When a robot arm overruns its turning axis, a sliding stopper runs into this plate. Datum: the turning axis, at the top of the base on which the plate lies.

- The stopper's tooth is 48 mm in x and 44 in y, centred at x −288. It slides ±72 in y.
- The stopper's foot, 64 mm in x, slides in a groove of the base, its top 0.2 mm under the plate. Only the plate keeps it from lifting out.
- From each side of the tooth a crush tube, 38 mm across, stands out 80 mm along y, its axis 20 above the base. At the end of travel the tube must meet the plate squarely.
- The blow is 135 kN, either way.
- The base offers M12 threads at (−334, ±55), (−334, ±165) and (−241, ±128), and 16 mm dowels at (−241, ±172).
- A reducer flange of 245 mm radius stands beside it. Screw heads must not stand proud, as the arm turns above.
- 3,000 a year.

The tube's end spans 1 to 39 mm above the base, so a 40 mm plate meets all of it. S235 of that thickness is flame-cut, then drilled and counterbored on the mill.

The window is 51 wide, which leaves the tooth 1.5 mm a side and covers 6.5 mm of the foot on each side. Its length is 44 + 2 × (72 + 80) = 348 mm, so each tube touches exactly at the end of travel. The edge by the reducer is hollowed to a radius of 249, 4 mm clear of the flange.

Friction of six M12 screws gives only about 50 kN, so two round dowels back them. They take the other 85 kN, in shear at 85,000 / 402 = 211 MPa, which is close to what soft pins stand. Their holes are reamed with the plate screwed to its base, so that both bear at once.

The 23 mm end bars go a little past their yield, 225 MPa at this thickness, in a full blow (135 kN × 51 / 8 over 3,530 mm³ is 244 MPa). Plate and pins are therefore inspected whenever a tube is renewed.

CAD program (CadQuery, mm):

```python
"""Stopper plate."""

import math
import cadquery as cq

CLEAR = {3: 3.4, 4: 4.5, 5: 5.5, 6: 6.6, 8: 9, 10: 11, 12: 13.5, 16: 17.5, 20: 22}


def polar(radius, angle, centre=(0, 0)):
    return centre[0] + radius * math.cos(math.radians(angle)), centre[1] + radius * math.sin(math.radians(angle))


def grid(firsts, seconds):
    return [(a, b) for a in firsts for b in seconds]


def oblong(a0, b0, a1, b1, r):
    return [(a0 + r, b0 + r, r), (a1 - r, b0 + r, r), (a1 - r, b1 - r, r), (a0 + r, b1 - r, r)]


def tangents(circles):
    """An outline runs anticlockwise round circles (a, b, radius; hollow if negative). For each: where it arrives, passes and leaves."""
    normals = []
    for (a0, b0, r0), (a1, b1, r1) in zip(circles, circles[1:] + circles[:1]):
        normals.append(math.degrees(math.atan2(b1 - b0, a1 - a0) - math.acos((r0 - r1) / math.hypot(a1 - a0, b1 - b0))))
    arcs = []
    for (a, b, r), arrive, leave in zip(circles, normals[-1:] + normals, normals):
        sweep = (leave - arrive) % 360 if r > 0 else -((arrive - leave) % 360)
        arcs.append([polar(r, arrive + sweep * part, (a, b)) for part in (0, 0.5, 1)])
    return arcs


def outline(circles):
    """The closed wire of such an outline."""
    arcs = tangents(circles)
    wire = cq.Workplane("XY").moveTo(*arcs[-1][2])
    for arrive, through, leave in arcs:
        wire = wire.lineTo(*arrive).threePointArc(through, leave)
    return wire.close()


J1_FLANGE = 490
J1_STOP = 185.5
STOP_LUG_R = (254, 299)
STOP_LUG_HALF = 4
STOPPER_X = -288
STOPPER_TOOTH = (48, 44, 86)
CRUSH_LENGTH = 85
CRUSH_SUNK = 5
STOPPER_TRAVEL = math.ceil(polar(STOP_LUG_R[1], J1_STOP - 180 + STOP_LUG_HALF)[1] + STOPPER_TOOTH[1] / 2)
SHELF_X = (-352, -222)
SHELF_HALF = 198
STOPPER_POINTS, STOPPER_DOWELS = grid((-334,), (-165, -55, 55, 165)) + grid((-241,), (-128, 128)), grid((-241,), (-172, 172))
STOPPER_PLATE_H, STOPPER_WINDOW = 40, (STOPPER_TOOTH[0] + 3, STOPPER_TOOTH[1] + 2 * (STOPPER_TRAVEL + CRUSH_LENGTH - CRUSH_SUNK))
STOPPER_PLATE = oblong(SHELF_X[0] + 2, 1 - SHELF_HALF, SHELF_X[1] - 2, SHELF_HALF - 1, 10)
STOPPER_PLATE[2:2] = [(SHELF_X[1] - 12, -116, 10), (0, 0, -J1_FLANGE / 2 - 4), (SHELF_X[1] - 12, 116, 10)]  # hollowed round the J1 reducer


def stopper_plate_blank():
    window = (
        cq.Workplane("XY")
        .center(STOPPER_X, 0)
        .rect(*STOPPER_WINDOW)
        .extrude(STOPPER_PLATE_H)
        .edges("|Z")
        .fillet(5)
    )
    return outline(STOPPER_PLATE).extrude(STOPPER_PLATE_H).cut(window)


plate = (
    stopper_plate_blank()
    .faces(">Z")
    .workplane(origin=(0, 0, 0))
    .pushPoints(STOPPER_POINTS)
    .cboreHole(CLEAR[12], 20, 13)
    .pushPoints(STOPPER_DOWELS)
    .hole(16)
)

result = plate
```
